A cast cap closes the end of a welding robot's elbow, over a servo motor. The joint between them has to keep out splashes and grinding dust.

- Both faces are machined flat and 148 mm across.
- The elbow's mouth is 120 mm across.
- The cap's wall is only 6.5 mm wide at its rim, with a wider pillar at each screw.
- Four M4 screws pass through the joint on a 134 mm circle, 90° apart.
- The cap's position allows for a squeezed thickness of 0.8 mm.
- Traces of grease may reach the joint from inside. The cap comes off for service, and the seal should be usable again or quick to replace.
- 400 a year.

With two flat faces and four screws, a flat ring is the simplest seal. An O-ring would need a groove, and the cap's 6.5 mm rim has little room for one beside the screws.

I choose nitrile rubber because it bears grease. It is 1 mm thick and squeezed to 0.8, a fifth of its thickness, which takes up small errors in the faces without pushing the rubber out.

The ring is 148 mm outside and 120 mm inside. It is wider than the cap's wall on purpose. The screw circle then lies in the middle of the 14 mm width, and each 4.5 mm hole has 4.75 mm of rubber on both sides. A ring as narrow as the wall would be cut open at the screws.

A steel-rule die cuts outline, bore and holes in one stroke, so they stay true to each other. The holes also hold the ring in place during fitting.

The part in CadQuery (millimetres):

```python
"""Elbow gasket."""

import cadquery as cq

CLEAR = {3: 3.4, 4: 4.5, 5: 5.5, 6: 6.6, 8: 9, 10: 11, 16: 18}
GASKET_T = 1
ELBOW_CAP = (148, 50, 134, 4)
ELBOW_MOUTH = 120

d, length, pcd, screw = ELBOW_CAP

result = (
    cq.Workplane("XY")
    .circle(d / 2)
    .circle(ELBOW_MOUTH / 2)
    .polarArray(pcd / 2, 0, 360, 4)
    .circle(CLEAR[screw] / 2)
    .extrude(GASKET_T)
)
```
